Under the nose hood of a spraying drone sit a camera and the flight controller, on a flat tray. Close the front and cheeks between tray and hood.

Zero is the tray's underside on the centre line; lengths run forward from the craft's centre. The hood's rim is 80 mm up, and its front edge is at 364 mm. From there the rim runs back through (±66, 364), (±117, 307) and (±166, 283). The tray's edge runs from (±54, 352) to (±104, 296). Four M4 nuts in the tray are at (±56, 336) and (±88, 298). Two more nuts, 8 mm across, stick out 2 mm below the tray at (±55, 302). The piece goes on from the front, with everything else in place.

The camera is 76 mm wide, reaches 39 mm up and looks forward at 375 mm. A radar 78 mm wide hangs below the tray in the middle. The arm roots' flanks run from (±133, 277) to (±198, 324).

It carries only wind, spray and knocks. It is visible, so match the hood's colour. 100 a year.

Nothing loads this cover much, so its shape decides the process. It has a floor, scooped cheeks and a large window, which would need a mould with slides. For 100 a year I print it in PA12 powder and paint it.

The wall is 2.5 mm, stiff enough against knocks. The floor passes under the tray and takes the four M4 screws from below. Two slots, 10 mm wide and open to the rear, let the cover slide past the projecting nuts.

The front window is 86 mm wide and gives the camera 5 mm on each side. It runs down through the floor, so the radar has 4 mm on each side, and its mount, 68 mm wide, has 9 mm. Above the camera it narrows.

The sides widen upward to follow the hood and stop 0.5 mm below its rim, so the two do not rub. At the rear the cover is cut off parallel to the arm roots, 1 mm clear of them.

CAD program (build123d, mm):

```python
"""Nose chin. The tray's underside is at z = 589, and forward is -y."""

import math
from build123d import *

BOTH = (1, -1)
CLEAR = {3: 3.4, 4: 4.5, 5: 5.5, 6: 6.6}  # ISO 273 medium


def mirrored(half):
    """An outline from its half on the +u side."""
    return half + [(-p[0], *p[1:]) for p in half[::-1]]


def sin(angle):
    return math.sin(math.radians(angle))


def cos(angle):
    return math.cos(math.radians(angle))


DIAGONAL, DIAGONAL_ANGLE = 2200, 42
ARM_ANGLE = 36
MOTOR_X, MOTOR_Y = DIAGONAL / 2 * cos(DIAGONAL_ANGLE), DIAGONAL / 2 * sin(DIAGONAL_ANGLE)
ROOT_AT = 743


def on_arm(inward, across=0):
    """Plan position of a point of the rear left arm."""
    return (MOTOR_X - inward * cos(ARM_ANGLE) - across * sin(ARM_ANGLE), MOTOR_Y - inward * sin(ARM_ANGLE) + across * cos(ARM_ANGLE))


ROOT_L = 80
ROOT_W = 62
FRAME_UNDER = 592
WEB_Y = 185
HOOD_RIM = 669
HOOD_TOP = 756
TRAY_T, CHIN_WALL = 3, 2.5
TRAY_Z = FRAME_UNDER - TRAY_T
CHIN_ROWS = [(TRAY_Z - CHIN_WALL, [(61, -359), (61, -353), (87, -326), (95, -324), (101, -318), (103, -306), (122, -292), (138, -286)]),  # a scoop in each cheek
             (632, [(62, -359), (62, -353), (78, -337), (86, -336), (96, -326), (97, -314), (111, -298), (142, -289)]),
             (638, [(62, -359), (66, -355), (80, -341), (85, -337), (95, -327), (96, -315), (110, -299), (142, -289)]),
             (HOOD_RIM - 0.5, [(65, -363), (69, -359), (84, -342), (89, -336), (100, -324), (105, -319), (116, -306), (146, -292)])]
CHIN_WINDOW = [(43, 580), (43, 628), (36, 637)]
CHIN_SCREWS = [(s * x, y) for x, y in ((56, -336), (88, -298)) for s in BOTH]
CONTROLLER_Y = -302
CONTROLLER_SCREW_X = 55
CONTROLLER_SCREWS = mirrored([(CONTROLLER_SCREW_X, CONTROLLER_Y)])
ADD = Mode.ADD
CUT = Mode.SUBTRACT
PLAN = Plane.XY
SIDE = Plane.XZ


def outline(points):
    """A closed sketch through (u, v) corners; a third number rounds that corner."""
    with BuildSketch() as sketch:
        Polygon(*[p[:2] for p in points], align=None)
        for u, v, radius in (p for p in points if len(p) == 3):
            fillet(sketch.vertices().sort_by_distance((u, v, 0))[0], radius)
    return sketch.sketch


def stadium(length, width, at=(0, 0), turn=0):
    with BuildSketch() as sketch:
        with Locations(at):
            SlotOverall(length, width, rotation=turn)
    return sketch.sketch


def discs(d, centres=((0, 0),), bore=0):
    with BuildSketch() as sketch:
        with Locations(*centres):
            Circle(d / 2)
            if bore:
                Circle(bore / 2, mode=CUT)
    return sketch.sketch


def inset(points, by):
    """The corners of an anticlockwise outline, moved inward."""
    moved = []
    for before, here, after in zip(points[-1:] + points, points, points[1:] + points[:1]):
        a, b = (Vector(*here[:2]) - Vector(*before[:2])).normalized(), (Vector(*after[:2]) - Vector(*here[:2])).normalized()
        shift = Vector(-a.Y - b.Y, a.X + b.X) * (by / (1 + a.dot(b)))
        moved.append((here[0] + shift.X, here[1] + shift.Y, *[r - math.copysign(1, a.cross(b).Z) * by for r in here[2:]]))
    return moved


def prism(sketch, plane, low, high, mode=ADD):
    """Extrudes a sketch between two coordinates of the axis that is square to its plane."""
    axis = Vector(*map(abs, plane.z_dir))
    extrude(Pos(axis * low) * (plane * sketch), amount=high - low, dir=axis, mode=mode)


rows = [(z, mirrored([*half, (half[-1][0] + 8, half[-1][1] + 3), (half[-1][0] + 8, -250)])) for z, half in CHIN_ROWS]
behind = [(x, -y) for x, y in (on_arm(ROOT_AT, ROOT_W / 2 + 1), on_arm(ROOT_AT + ROOT_L - 4, ROOT_W / 2 + 1))]
with BuildPart() as chin:
    loft([Pos(0, 0, z) * outline(row) for z, row in rows], ruled=True)
    with BuildPart(mode=CUT):
        loft([Pos(0, 0, z) * outline(inset(row, CHIN_WALL)) for z, row in rows], ruled=True)
        split(bisect_by=PLAN.offset(TRAY_Z))
    prism(outline(mirrored([(behind[0][0], -WEB_Y), *behind])), PLAN, 0, HOOD_TOP, CUT)  # open toward the frame
    prism(outline(mirrored(CHIN_WINDOW)), SIDE, -400, -WEB_Y, CUT)
    prism(discs(CLEAR[4], CHIN_SCREWS), PLAN, 0, TRAY_Z, CUT)
    for x, y in CONTROLLER_SCREWS:  # slides past the tray's nuts
        prism(stadium(70, 10, (x, y + 30), 90), PLAN, 0, TRAY_Z, CUT)

result = chin.part
```
